We need 300 brackets a year to hang a shelf on the outside of a machine's hollow post. The shelf carries a 1.9 kg controller, and shelf and controller together pull down with 21 N, 36 mm out from the post.

Take the post's front edge as the datum and measure to the rear. The post has two M5 threads at 26 and 76 mm, in a wall 5 mm thick. The shelf is a 6 mm plate, 150 mm deep, that starts 29 mm in front of the datum. It is screwed down from above with countersunk M4 at -17, 43 and 87 mm, 6 mm out from the post. From 18 mm out, the heads of the controller's own screws hang below the shelf.

Twenty-one newtons at 36 mm make 0.76 N m, which tries to tip the bracket off the post. A plain bar under the shelf is enough. At 20 mm high, with the M5 bolts at half height, it tips about an edge 10 mm below them, so the two bolts share about 76 N.

Flat bar 12 x 20 mm in 6061 needs only sawing, drilling and tapping, with no bends or welds. Its 12 mm width stays 6 mm clear of the controller's screw heads, and puts the shelf's threads in the middle of the bar.

The bar is 124 mm long and begins with the shelf, so the front screw has metal under it although the post starts 29 mm further back. The M4 threads are 8 mm deep and lie at least 11 mm along from the cross holes, so they don't meet. It is powder-coated.

CAD program (build123d, mm):

```python
"""Controller bar. x runs out from the post, y to the rear and z up; y = 0 is the bar's front end, 29 mm in front of the post's front edge."""

from itertools import product as combinations
from build123d import *

PITCH = {2.5: 0.45, 3: 0.5, 4: 0.7, 5: 0.8, 6: 1, 8: 1.25}
CORE = {3: 2.5, 4: 3.3, 5: 4.2, 6: 5, 8: 6.8}
CLEAR = {3: 3.4, 4: 4.5, 5: 5.5, 6: 6.6, 8: 9}
BAR_W = 12
BAR_H = 20
BAR_L = 124
BAR_BOLTS = (55, 105)
BAR_SCREWS = (12, 72, 116)
UP = (0, 0, 1)
RIGHT = (1, 0, 0)
BELOW = (Align.CENTER, Align.CENTER, Align.MAX)


def grid(xs, ys, zs):
    return list(combinations(*(v if isinstance(v, (tuple, list)) else (v,) for v in (xs, ys, zs))))


def facing(way, points):
    return [Location(Plane(tuple(p), z_dir=way)) for p in points]


def drill(way, points, d, depth):
    """Holes whose mouths lie at the points and look along way."""
    with Locations(*facing(way, points)):
        Cylinder(d / 2, depth, align=BELOW, mode=Mode.SUBTRACT)


def tap(way, points, m, depth):
    """Blind threads; the core drill runs three pitches further."""
    drill(way, points, m, depth)
    drill(way, points, CORE[m], depth + 3 * PITCH[m])


def panel(xs, ys, radius=0, mode=Mode.ADD):
    """A rectangle of a sketch, given by its limits."""
    with Locations((sum(xs) / 2, sum(ys) / 2)):
        size = abs(xs[1] - xs[0]), abs(ys[1] - ys[0])
        RectangleRounded(*size, radius, mode=mode) if radius else Rectangle(*size, mode=mode)


with BuildPart() as bar:
    with BuildSketch():
        panel((0, BAR_W), (0, BAR_L))
    extrude(amount=BAR_H)
    drill(RIGHT, grid(BAR_W, BAR_BOLTS, BAR_H / 2), CLEAR[5], BAR_W)
    tap(UP, grid(BAR_W / 2, BAR_SCREWS, BAR_H), 4, 8)

result = bar.part
```
